- Collects the earth conductors of a panel board and leads them to the incoming earth. 1,000 a year.
- Datum: midway between two upright M6 studs, at y ±70, which clamp the strip onto metal seats.
- A cable lug sits on its front at the lower stud, covering y -109 to -61. A fixed 6 mm pin at y -88 must pass through the strip to key the lug.
- Two terminal bars, 6 wide and 47 long, lie along its front, centred at y -31 and +23. Each is held by one M3 screw from the front; the back cannot be reached.
- Fault current: 10 kA for up to 0.1 s, from the terminal bars to the lug, or by way of the seats and the cabinet's back to or from a second source's strip.
- Dry indoor air; normally no current.

Only a fault loads this strip, so heating over a fraction of a second sizes it. I take copper flat of 12 x 5. Between the seats, its weakest place is at an M3 hole, with 9 x 5 = 45 mm². Bare copper heated to 200 °C allows (45 x 159 / 10,000)² = 0.5 s at 10 kA, against 0.1 needed. The two lower 6.6 holes lie under the lug, which takes over the current there. At the upper one the seat shares the current; even alone, the 5.4 x 5 = 27 mm² beside the hole would allow 0.18 s.

The 5 mm thickness also gives the M3 screws ten turns of thread, so the terminal bars need no nuts behind.

Three 6.6 holes take the two studs and the pin. The strip is 176 long and ends 9 past the outer holes. It is sawn, drilled and tapped in a jig and deburred, and stays bare for contact.

The part in FreeCAD (millimetres):

```python
"""Right earth strip."""

import FreeCAD as App
import Part
from FreeCAD import Vector

EARTH_Z = 595
EARTH_STUD_PITCH = 140
STRIP_WIDTH, STRIP_THICK, STRIP_END = 12, 5, 9
KEY_OFFSET = 18
WAY_THREAD = 3
SHORT_BAR_ZS = (564, 618)
CLEAR = {3: 3.4, 5: 5.5, 6: 6.6}
SIDES = (-1, 1)
bar_zs = SHORT_BAR_ZS

strip = Part.makeBox(
    STRIP_WIDTH,
    EARTH_STUD_PITCH + KEY_OFFSET + 2 * STRIP_END,
    STRIP_THICK,
    Vector(-STRIP_WIDTH / 2, -EARTH_STUD_PITCH / 2 - KEY_OFFSET - STRIP_END, 0),
)

stud_ys = [e * EARTH_STUD_PITCH / 2 for e in SIDES] + [-EARTH_STUD_PITCH / 2 - KEY_OFFSET]
holes = [Part.makeCylinder(CLEAR[6] / 2, STRIP_THICK, Vector(0, y, 0)) for y in stud_ys]
holes += [Part.makeCylinder(WAY_THREAD / 2, STRIP_THICK, Vector(0, z - EARTH_Z, 0)) for z in bar_zs]

result = strip.cut(holes)
Part.show(result)
```
